This part bolts a 60 mm stepper motor to its machine, carries the front bearing and centres the stator. Datum: the mounting face, measured rearward.

- Machine: pilot 36 h8, 1.5 high; four M4 screws on a 50 mm square with their heads behind the flange.
- Bearing: 26 mm outside, 8 wide, from 1 to 9 mm. Its inner ring is 15.1 across and turns.
- Stator: front face at 10 mm, bore 38.16, eight poles at 45°. The rotor gap is only 0.08 mm, and the rotor begins at 12.5 mm.
- Coil ends and insulation: forward to 3.7 mm, from 20.7 mm off the axis out to an octagon 53.8 across flats, one flat to each pole. Two guide ribs a pole, 5.0 to 5.8 mm off its centreline, reach in to radius 19.2.
- Four M3 tie screws from the rear at (26.4, 16.8) and each quarter turn; tips at 4.0 to 5.4 mm.

Loads: 309 N across the bearing, 80 N forward, 2 N m. Case up to 100 °C. We need 20,000 a year.

The gap of 0.08 mm rules this part: bearing and stator must share one centre. I die-cast it in A380, which pays at 20,000 a year, and turn the faces that locate something.

The bearing seat, 26.01 mm, and a 38.14 mm spigot are cut in one chucking. The spigot is the turned ends of eight ribs on the bearing hub. One rib lies under each pole, between the insulation's guide ribs, and enters the bore by 1.5 mm, which leaves 1 mm to the turning rotor.

An eight-sided room leaves 0.7 mm in front of the coil ends' insulation. A 16.5 mm opening clears the turning inner ring, while the lip around it stops the outer one.

Behind the 7 mm flange, the corners are cut back to a 5 mm radius about each mounting hole, for the screw heads. The M3 threads are blind: the drill's point stops 0.8 mm short of the mounting face. Cast walls have 1.1° draft outside and 3° inside.

The model, in build123d:

```python
"""Front bracket."""

import functools
import math
from types import SimpleNamespace as Sizes
from build123d import *

FRAME = 60
FLAT_WIDTH = 27
LOBE_DROP, LOBE_R, CREASE_R = 0.8, 1.3, 8
RECESS, RECESS_R = 10, 5  # room for the mounting screws' heads
CAST_DRAFT, CORE_DRAFT = 1.1, 3  # degrees, outside and inside
STOCK = 0.4  # on cast faces that are machined
FLANGE_T, FLANGE_R = 7, 4
MOUNT_PITCH, MOUNT_D, MOUNT_CHAMFER = 50, 4.5, 0.2
PILOT_D, PILOT_H, PILOT_CHAMFER = 35.98, 1.5, 0.4
RELIEF_W, RELIEF_DEPTH = 2, 0.3
OPENING_D = 16.5
GATE_W, GATE_T, GATE_STUB = 29, 1.5, 0.15  # what trimming leaves of the gate, on the upper edge
FRONT_LENGTH = 10
FRONT_FLOOR = 3
ROOM_AF, ROOM_R = 55, 2  # the eight-sided room for the coil ends
HUB_D, RIB_W = 30.4, 3.4
SPIGOT_H, SPIGOT_PLAY = 1.5, 0.02  # the ribs' turned ends centre in the stator's bore
LEAD_IN = 0.3
UNDERCUT = 0.3  # the ribs' shoulders stay clear of the stator's teeth
SEAT_D = 26.01
FRONT_BEARING_AT = 1
SHEET = 0.5
POLES, TEETH = 8, 50
TOOTH_PITCH = 360 / TEETH
MOTOR = Sizes(
    sheets=107,
    rotor_d=38, gap=0.08, hub_d=12, index_r=12,
    teeth=6, pitch=6.9,  # a 24th closer than the rotor's, which cancels the detent torque
    groove_d=1.5, pole_w=6.5, shoe=20.9, slot=26.7,
    wall=0.65, liner=26.4, flange_w=14.8, end_plate=0.8,  # insulator
    wire=0.71, build=(3.6, 4.9),  # 30 turns, thicker toward the slot's bottom, leave 2.3 for the needle
    sense=(1, 1, -1, -1, 1, 1, -1, -1),  # by the way in which each pole is wound
    pin_d=1, pin_l=7, pin_at=(19.8, 5.4), pin_hole=1.25, boss_d=2.6, wraps=2,  # terminal pins
    post_r=27, board_t=1, board_d=51.8, board_bore=38, tab_r=29.7, tab_w=14.2,  # junction board
    header_at=25, header_h=2, plug_back=4.2, lead_pitch=2, lead_d=1.2,  # AWG 22 phase leads
)
RESOLVER = Sizes(
    sheets=8, rotor_d=24, gap=0.12, hub_d=8, index_r=7.5,
    teeth=4, pitch=TOOTH_PITCH, groove_d=0.8, pole_w=3, shoe=13.6, slot=18.5,
    wall=0.7, liner=1.8, flange_w=8.6, end_plate=0.7,  # bobbin
    wire=0.07, build=(1.4, 1.4),  # 300 turns a pole
    sense=(1, -1, 1, -1, 1, -1, 1, -1),  # all poles are wound alike, and the sensor board reverses the odd ones
    pin_d=0.6, pin_l=3.8, pin_at=(13.1, 2.5), pin_hole=0.9, boss_d=2, wraps=6,  # terminal pins
    post_r=18.2, board_t=0.8, board_d=37, board_bore=9, tab_r=21.2, tab_w=8.2,  # sensor board
    header_at=18, header_h=1.4, plug_back=2.9, lead_pitch=1.2, lead_d=0.6,  # AWG 28 sensor leads
)
LINER_DRAFT = 0.5
WIND_PLAY = 0.02
PIN_PROUD = 0.8
for core in (MOTOR, RESOLVER):
    core.length = core.sheets * SHEET
    core.bore = core.rotor_d + 2 * core.gap
    core.stand_off = core.wall + core.liner * math.tan(math.radians(LINER_DRAFT)) + WIND_PLAY  # from the iron to the winding
    core.flange_h = core.end_plate + core.build[0] + 0.2  # height of the insulator's inner wall
    core.rim = core.end_plate + core.build[1] + 0.6  # and of its outer wall, which keeps the coils' heads off the bracket
    core.board_at = core.flange_h + core.wraps * core.wire + 0.2  # the wire is wrapped on the pins under the board
    core.pin_foot = core.board_at + core.board_t + PIN_PROUD - core.pin_l
TIE_AT = (26.4, 16.8)
TIE_THREAD = 3
TIE_TAP_DRILL, TIE_TAP_DEPTH, TIE_DRILL_DEPTH = 2.5, 7.9, 8.7  # the screws enter 4.6 to 6, the full thread is 6.4 deep or more
UP = (Align.CENTER, Align.CENTER, Align.MIN)


def tan(degrees):
    return math.tan(math.radians(degrees))


def turned(point, degrees):
    """A corner (x, y, and perhaps its radius) turned about the axis."""
    c, s = math.cos(math.radians(degrees)), math.sin(math.radians(degrees))
    return (point[0] * c - point[1] * s, point[0] * s + point[1] * c, *point[2:])


def quartered(point):
    return [turned(point, 90 * k) for k in range(4)]


def outline(corners):
    """A face through corners (x, y) or (x, y, radius)."""
    with BuildSketch(mode=Mode.PRIVATE) as sketch:
        Polygon(*[c[:2] for c in corners], align=None)
        for radius in sorted({c[2] for c in corners if len(c) > 2}):
            spots = [c[:2] for c in corners if c[2:] == (radius,)]
            fillet([v for v in sketch.vertices() if any(math.dist((v.X, v.Y), s) < 1e-4 for s in spots)], radius)
    return sketch.sketch.face()


def frame_corners(inset=0):
    half = FRAME / 2 - inset
    side = [(half, FLAT_WIDTH / 2, CREASE_R), (half - LOBE_DROP, half - RECESS, LOBE_R - inset)]
    quarter = side + [(half - RECESS, half - RECESS, RECESS_R + inset)] + [(y, x, r) for x, y, r in side[::-1]]
    return [turned(c, 90 * k) for k in range(4) for c in quarter]


def octagon(across, radius, diagonal=None):
    half = across / 2
    side = (diagonal or across) / math.sqrt(2) - half
    return outline([turned((half, y, radius), 90 * k) for k in range(4) for y in (-side, side)])


def drafted(face, start, end, draft):
    """A prism of the face from z = start to end, which narrows on the way by its draft."""
    prism = Solid.extrude(Pos(0, 0, start) * face, (0, 0, end - start))
    sides = [f for f in prism.faces() if abs(f.normal_at().Z) < 0.5]
    return prism.draft(sides, Plane((0, 0, start), z_dir=(0, 0, end - start)), draft) if draft else prism


def pad(x0, x1, width, radius=0.8):
    """A rounded strip along X."""
    return outline([(x0, -width / 2, radius), (x1, -width / 2, radius), (x1, width / 2, radius), (x0, width / 2, radius)])


def around_axis(profile):
    """A ring or round from its half section (radius, z)."""
    return Solid.revolve(Plane.XZ * outline(profile), 360, Axis.Z)


def tapped_hole(d, depth, thread, thread_depth):
    """A blind tapped hole along -Z from z = 0."""
    core = d / 2
    return around_axis([(0, 0), (0, -depth - core * tan(20)), (core, -depth), (core, -thread_depth), (thread / 2, -thread_depth), (thread / 2, 0)])


def ribbed_hub(tip, root):
    """The bearing hub with a rib under each pole, as cast: from its tip to its root in the floor."""
    grow = abs(root - tip) * tan(CORE_DRAFT)
    radius, half, reach = HUB_D / 2 + grow, RIB_W / 2 + grow, MOTOR.bore / 2 + STOCK + grow
    with BuildSketch(mode=Mode.PRIVATE) as star:
        Circle(radius)
        with PolarLocations(reach / 2, POLES):
            Rectangle(reach, 2 * half)
        fillet(star.vertices().filter_by(lambda v: math.hypot(v.X, v.Y) > reach), 0.4 + grow)
        fillet(star.vertices().filter_by(lambda v: math.hypot(v.X, v.Y) < radius + 0.01), 0.8)
    return drafted(star.sketch.face(), root, tip, CORE_DRAFT)


def cored_seat(mouth, floor):
    """The bearing seat as cast."""
    radius = SEAT_D / 2 - STOCK + 0.1
    return around_axis([(0, mouth), (radius, mouth), (radius - abs(mouth - floor) * tan(CORE_DRAFT), floor, 0.8), (0, floor)])


def hub_root(part, floor):
    """The edges where a ribbed hub meets its floor."""
    return part.edges().filter_by_position(Axis.Z, floor, floor).filter_by(lambda e: math.hypot(e.center().X, e.center().Y) < MOTOR.shoe)


def stator_side_cut(face, floor, way):
    """What the lathe takes from a bracket's inner side: face, spigot, bearing seat and opening. way: toward the stator."""
    spigot, seat, tip = (MOTOR.bore - SPIGOT_PLAY) / 2, SEAT_D / 2, face + way * SPIGOT_H
    return around_axis([
        (0, floor - way * 4), (OPENING_D / 2, floor - way * 4), (OPENING_D / 2, floor), (seat, floor), (seat, tip - way * LEAD_IN),
        (seat + LEAD_IN, tip), (spigot - LEAD_IN, tip), (spigot, tip - way * LEAD_IN), (spigot, face - way * UNDERCUT),
        (spigot + 2, face - way * UNDERCUT), (spigot + 2, face), (FRAME, face), (FRAME, tip + way * 2), (0, tip + way * 2)])


@functools.cache
def front_casting():
    """The front bracket as it leaves the die, which parts on the flange face."""
    top, tip = FRONT_LENGTH + STOCK, FRONT_LENGTH + SPIGOT_H + STOCK
    with BuildPart() as casting:
        add(drafted(outline(quartered((FRAME / 2, FRAME / 2, FLANGE_R))), -STOCK, FLANGE_T, CAST_DRAFT))
        add(drafted(outline(frame_corners()), -STOCK, top, CAST_DRAFT))
        add(drafted(Face(Wire.make_circle(PILOT_D / 2 + STOCK + 0.1)), -STOCK, -PILOT_H - STOCK, CORE_DRAFT))
        with Locations((0, FRAME / 2 + GATE_STUB - 1)):
            add(drafted(pad(-GATE_W / 2, GATE_W / 2, 2, 0.5), -STOCK, GATE_T, CAST_DRAFT))
        # room for the coil ends, hub, and cored holes
        add(drafted(octagon(ROOM_AF, ROOM_R), top, FRONT_FLOOR, CORE_DRAFT), mode=Mode.SUBTRACT)
        fillet(casting.edges().filter_by_position(Axis.Z, FRONT_FLOOR, FRONT_FLOOR), 1)
        add(ribbed_hub(tip, FRONT_FLOOR))
        fillet(hub_root(casting, FRONT_FLOOR), 0.6)
        add(cored_seat(tip, FRONT_BEARING_AT + STOCK), mode=Mode.SUBTRACT)
        add(drafted(Face(Wire.make_circle(OPENING_D / 2 - STOCK)), FRONT_BEARING_AT + STOCK, -PILOT_H - STOCK, CORE_DRAFT), mode=Mode.SUBTRACT)
        with GridLocations(MOUNT_PITCH, MOUNT_PITCH, 2, 2):
            add(drafted(Face(Wire.make_circle(MOUNT_D / 2 - 0.25)), FLANGE_T, -STOCK, CORE_DRAFT), mode=Mode.SUBTRACT)
    return casting.part


pilot = PILOT_D / 2
with BuildPart() as bracket:
    add(front_casting())
    add(stator_side_cut(FRONT_LENGTH, FRONT_BEARING_AT, 1), mode=Mode.SUBTRACT)
    # flange face, relief and pilot
    add(around_axis([
        (0, -PILOT_H - 2), (FRAME, -PILOT_H - 2), (FRAME, 0), (pilot + RELIEF_W, 0), (pilot + RELIEF_W, RELIEF_DEPTH), (pilot, RELIEF_DEPTH),
        (pilot, PILOT_CHAMFER - PILOT_H), (pilot - PILOT_CHAMFER, -PILOT_H), (0, -PILOT_H)]), mode=Mode.SUBTRACT)
    with GridLocations(MOUNT_PITCH, MOUNT_PITCH, 2, 2):
        Cylinder(MOUNT_D / 2, FLANGE_T, align=UP, mode=Mode.SUBTRACT)
        Cone(MOUNT_D / 2 + MOUNT_CHAMFER, MOUNT_D / 2, MOUNT_CHAMFER, align=UP, mode=Mode.SUBTRACT)
    with Locations(*[(x, y, FRONT_LENGTH) for x, y in quartered(TIE_AT)]):
        add(tapped_hole(TIE_TAP_DRILL, TIE_DRILL_DEPTH, TIE_THREAD, TIE_TAP_DEPTH), mode=Mode.SUBTRACT)

result = bracket.part
```
